In a vibrating feeder bowl, bushes of 10 mm diameter and 16 mm length climb clockwise along the wall, whose inner radius is 142 mm. About half a turn before the end of the climb, a wiper 12 mm above the track steers off those that stand or lie on top of others. Just before the bushes leave, this part must let through only those that lie along the wall, one deep, and drop those that lie across or in a second row back into the bowl.

Heights are from the underside of the bowl's floor. The climbing track, banked 5 degrees toward the wall, ends with its face 119.2 mm up at the wall. A level track starts 25 degrees further on, at 120.5 mm. Bushes weigh 7 g and must meet no upward edge. The bowl shakes at 100 Hz, and 60 of these parts are needed a year.

The sorting works by where the bush's weight falls. A bush along the wall has its centre 5 mm from it. One that lies across has its centre about 8.7 mm out, and a second row 15 mm. A ledge whose edge is 7.4 mm from the wall carries the first and lets the others tip off, so I make the strip 7.5 mm wide. It can't sort out a bush that stands on end: that one leans on the wall with its centre 6.3 mm out and stays on, so the wiper must have taken it off before.

It is banked 10 degrees toward the wall, which keeps a good bush against it while the bowl shakes. The strip is 2 mm stainless, wound on edge to the wall's curve and welded to it.

It rises at 33 mm a turn, 2.3 mm over its length. Its face starts at 118.2 mm at the wall, 1 mm below the track before it; under the middle of the bush the step is about 0.5 mm. At the far end the bush steps down again. The strip covers 24.9 of the 25 degrees, which leaves a small gap to the end of the track before it.

CAD program (CadQuery, mm):

```python
"""Selector ledge. The bowl's axis is z; the strip starts on +x and rises clockwise.

z = 0 is the middle of the strip's section at its start, 117.9 mm above the underside of the bowl's floor.
"""

import math
import cadquery as cq

BOWL_D = 288
BOWL_T = 2
SPIRAL_PITCH = 33
LEDGE_BANK = 10
LEDGE_W = 7.5
LEDGE_ARC = 25
LEDGE_GAP = 0.1
BOWL_R = BOWL_D / 2 - BOWL_T
RIGHT = (1, 0, 0)


def wound_radius(width, bank):
    """Radius of the middle of a banked strip that lies against the wall."""
    return round(BOWL_R - 0.05 - width / 2 * math.cos(math.radians(bank)) - BOWL_T / 2 * math.sin(math.radians(bank)), 2)


width = LEDGE_W
bank = LEDGE_BANK
arc = LEDGE_ARC - LEDGE_GAP

path = cq.Wire.makeHelix(SPIRAL_PITCH, SPIRAL_PITCH * arc / 360, wound_radius(width, bank), lefthand=True)
strip = (
    cq.Workplane(cq.Plane(origin=path.startPoint(), xDir=RIGHT, normal=path.tangentAt(0)))
    .transformed(rotate=(0, 0, -bank))
    .rect(width, BOWL_T)
    .sweep(path, isFrenet=True)
)

result = strip
```
